- One side of the front chassis of a toy car that children push together. The same piece must serve left and right.
- Datum: the middle of its front end. A 15 mm block meets it there with a square dovetail peg, 2.55 mm high, 3.1 mm wide at the neck and 4.2 mm at the head. The peg slides in from above on the left side of the car, and from the inner side on the right.
- 60 mm behind the datum, on the same centre line, is a bracket, 10 mm high, with a dovetail groove across the car: 3 mm at the face, 4.1 mm inside, 2.7 mm deep.
- For other models, rivets with a 4 mm shank and lugs of 5.6 x 2.4 mm must pass through its floor and its outer side, 7.5 mm from each end and every 15 mm between.
- Load: 250 N mm of bending at the rear end, when a child leans on the car.
- 40,000 a year.

Left and right differ only by a quarter turn about the length if floor and side wall are alike. So the girder is a 15 x 15 mm angle with 2 mm walls, the same row of eyes in both, and a square peg at the rear that enters its groove either way.

It is injection moulded in PA6, which lets a groove spring open over a tight peg. The front end is 3.7 mm thick, so 1 mm remains behind the 2.7 mm groove. The groove stops 2.25 mm past the middle, where the neighbour's peg comes to rest on centre. Closed ends join the two walls.

Each eye is a 7 x 3 mm slot for the lugs, widened to 4.1 mm for the shank. Through an eye the section modulus is about 90 mm³, so 250 N mm gives only 3 MPa. The rear peg sees more: the end pries on the bracket's edge, 5 mm away, and pulls the peg's neck with 50 N, or 5 MPa.

One core forms the inside and the groove, and slides form the lower eyes. The plastic enters through the peg, in a 0.4 mm recess that keeps the gate's stub below its top.

The model, in build123d:

```python
"""Long girder, placed as on the right side of the car: z is up, and x runs forward from the middle of its rear end, where the peg stands. The brief's datum, the middle of the front end, lies at x = 60."""

from functools import cache
from build123d import *

GRID = 15
HALF = GRID / 2
MOUTH = 3
NECK = 0.6  # depth over which it keeps that width
WIDE = 4.1  # its full width
FLARE = 2.1  # depth at which it is widest
GROOVE_DEPTH = 2.7
GROOVE_END = 2.25  # a blind groove ends so far past the middle of its face
PEG_H = 2.55
GRIP = 0.1  # pegs, tongues and rails are so much wider than their grooves, which spring open
LEAD_IN = 0.3
LEAST_DRAFT = 0.6
GATE_RECESS_W, GATE_RECESS, GATE_RECESS_R = 2, 0.4, 0.3  # keeps a gate's stub under a fitting face
LONG_GIRDER = 4 * GRID
GIRDER_WALL, GIRDER_END = 2, 3.7  # the thick end holds the groove
GIRDER_CORNER, GIRDER_FILLET = 0.8, 0.5  # inside
EYE_D = 4.1  # takes a rivet's shank
GIRDER_EYE = (7, 3)
X = Vector(1, 0, 0)
Y = Vector(0, 1, 0)


def seat(origin, up, along):
    """A place with its z along up and its x along a groove or tongue."""
    return Location(Plane(origin, x_dir=along, z_dir=up))


def dovetail(play, top):
    """The system's section, wider than a groove's by play, and rounded from its widest line to its top."""
    neck, head, radius = (MOUTH + play) / 2, (WIDE + play) / 2, top - FLARE
    with BuildSketch() as section:
        with BuildLine():
            flanks = Polyline((-head, FLARE), (-neck, NECK), (-neck, 0), (neck, 0), (neck, NECK), (head, FLARE))
            crown = Line((head - radius, top), (radius - head, top))
            RadiusArc(flanks @ 1, crown @ 0, -radius)
            RadiusArc(crown @ 1, flanks @ 0, -radius)
        make_face()
    return section.sketch


@cache
def groove(start=-GRID, end=GRID, square=False):
    """The room of a flat groove that runs along x and sinks toward +z; its floor has round corners, or square ones."""
    with BuildPart() as room:
        with BuildSketch(Plane.YZ.offset(start)):
            add(dovetail(0, GROOVE_DEPTH))
            if square:
                with Locations((0, FLARE)):
                    Rectangle(WIDE, GROOVE_DEPTH - FLARE, align=(Align.CENTER, Align.MIN))
        extrude(amount=end - start)
    return room.part


@cache
def tongue(length):
    """A dovetail bar along x that stands on z = 0, with a lead-in at both ends."""
    with BuildPart() as bar:
        with BuildSketch(Plane.YZ):
            add(dovetail(GRIP, PEG_H))
        extrude(amount=length / 2, both=True)
        with BuildSketch() as plan:
            Rectangle(length, WIDE + GRIP)
            chamfer(plan.vertices(), LEAD_IN)
        extrude(amount=PEG_H, mode=Mode.INTERSECT)
    return bar.part


@cache
def peg():
    """The square peg, which enters a groove either way."""
    with BuildPart() as head:
        add(tongue(WIDE + GRIP))
        add(tongue(WIDE + GRIP), rotation=(0, 0, 90), mode=Mode.INTERSECT)
    return head.part


@cache
def gate_recess(length=HALF):
    """The room of a shallow channel along x, in a face at z = 0."""
    with BuildPart() as room:
        with BuildSketch(Plane.YZ):
            RectangleRounded(GATE_RECESS_W, 2 * GATE_RECESS, GATE_RECESS_R)
        extrude(amount=length / 2, both=True)
    return room.part


@cache
def gated_peg(turn=0):
    """A peg through which its piece is filled; the recess runs the way that the mould opens."""
    with BuildPart() as head:
        add(peg())
        with Locations(Pos(0, 0, PEG_H) * Rot(0, 0, turn)):
            add(gate_recess(), mode=Mode.SUBTRACT)
    return head.part


def girder_eyes(length):
    """The row of keyhole eyes along one wall."""
    with BuildSketch() as eyes:
        with Locations((length / 2, 0)), GridLocations(GRID, 0, round(length / GRID), 1):
            Rectangle(*GIRDER_EYE)
            Circle(EYE_D / 2)
    return eyes.sketch


length = LONG_GIRDER

with BuildPart() as inside:
    with BuildSketch(Plane.XZ.offset(-HALF)):
        with Locations((GIRDER_WALL, GIRDER_WALL - HALF)):
            RectangleRounded(length - GIRDER_WALL - GIRDER_END, GRID, GIRDER_CORNER, align=Align.MIN)
    extrude(amount=GRID - GIRDER_WALL, taper=LEAST_DRAFT)
    fillet(inside.edges().group_by(Axis.Y)[0], GIRDER_FILLET)
with BuildPart() as part:
    Box(length, GRID, GRID, align=(Align.MIN, Align.CENTER, Align.CENTER))
    add(inside.part, mode=Mode.SUBTRACT)
    for wall in (Plane.XY.offset(-HALF), Plane(-Y * HALF, x_dir=X, z_dir=Y)):
        with BuildSketch(wall):
            add(girder_eyes(length))
        extrude(amount=HALF, mode=Mode.SUBTRACT)
    with Locations(seat((length, 0, 0), -X, Y)):
        add(groove(-GROOVE_END), mode=Mode.SUBTRACT)
    with Locations(seat((0, 0, 0), -X, Y)):
        add(gated_peg())

result = part.part
```
